Wanted: a hub that locks a gear, or a wheel and pulley, to a 6 mm shaft with a flat (5.5 mm over the flat).

- The parts it carries bolt to either face with #6-32 screws on the trade's 16 mm, four-hole circle. They centre on a round boss in bores of 8 to 8.15 mm, as little as 1.8 mm deep.
- In the tightest place there are 11.6 mm from the gear's face to a ball bearing. The hub may touch only the bearing's inner ring, 8.2 mm across, and the shaft needs some end play.
- A neighbouring hub turns on an axis 31.75 mm away.
- Torque is 1.2 N m continuous, and 4.8 N m when the motors stall.
- It must come off with a hex key.
- 6,400 a year

This is a round part with features on both faces, so it is turned from 6061-T6 bar, broached for the flat, then drilled and tapped.

The body is 24 mm across and 9.5 mm wide. A boss on each face, 7.95 mm across and 1.6 mm high, centres whatever is bolted on. Where no part covers it, the boss meets the bearing's inner ring and stays clear of its shield. Body and boss take 11.1 mm of the 11.6 mm, leaving 0.5 mm of end play.

The bore is 6.03 mm, for a slip fit. Its flat is only 3.3 mm wide. It carries the continuous torque, but at 4.8 N m its edge alone would crush the aluminium. A #10-32 set screw therefore bears on the shaft's flat and has to be tight; its hold at stall is to be tested.

The four face threads stand 45° from the set screw. That leaves 1.5 mm of metal between the holes, which would otherwise cross.

CAD program (CadQuery, mm):

```python
"""D-bore hub."""

from math import sqrt
import cadquery as cq

INCH = 25.4
LEAD_IN = 0.3
AXLE_FLAT = 2.5
HUB_D, HUB_W, BOSS_D, BOSS_L = 24, 9.5, 7.95, 1.6  # leaves the shaft 0.5 of end play in the tightest place
HUB_BORE, HUB_FLAT = 6.03, 2.53
HUB_CIRCLE = 16  # the standard hub pattern: four #6-32 threads
SET_ANGLE = 45  # the threads stand this far from the set screw
NO6 = (3.5, INCH / 32)
NO10 = (4.83, INCH / 32)


def d_section(diameter, flat):
    radius = diameter / 2
    half = sqrt(radius**2 - flat**2)
    return cq.Workplane("XY").moveTo(half, flat).threePointArc((0, -radius), (-half, flat)).close()


width = HUB_W
bore = d_section(HUB_BORE, HUB_FLAT).extrude(2 * width, both=True)

boss = (
    cq.Workplane("XY", origin=(0, 0, -BOSS_L))
    .circle(BOSS_D / 2)
    .extrude(width + 2 * BOSS_L)
    .edges("%CIRCLE")
    .chamfer(LEAD_IN)
)
body = (
    cq.Workplane("XY")
    .circle(HUB_D / 2)
    .extrude(width)
    .edges("%CIRCLE")
    .chamfer(LEAD_IN)
    .union(boss)
    .cut(bore)
)

mouth = HUB_BORE / 2 + LEAD_IN
for z, inward in ((width + BOSS_L, -1), (-BOSS_L, 1)):
    cone = cq.Solid.makeCone(
        mouth, AXLE_FLAT, mouth - AXLE_FLAT, pnt=cq.Vector(0, 0, z), dir=cq.Vector(0, 0, inward)
    )
    body = body.cut(cq.Workplane(obj=cone))

threads = (
    cq.Workplane("XY")
    .polarArray(HUB_CIRCLE / 2, SET_ANGLE, 360, 4)
    .circle(NO6[0] / 2)
    .extrude(2 * width, both=True)
)
set_screw = cq.Workplane("XZ").center(0, width / 2).circle(NO10[0] / 2).extrude(-HUB_D)

result = body.cut(threads).cut(set_screw)
```
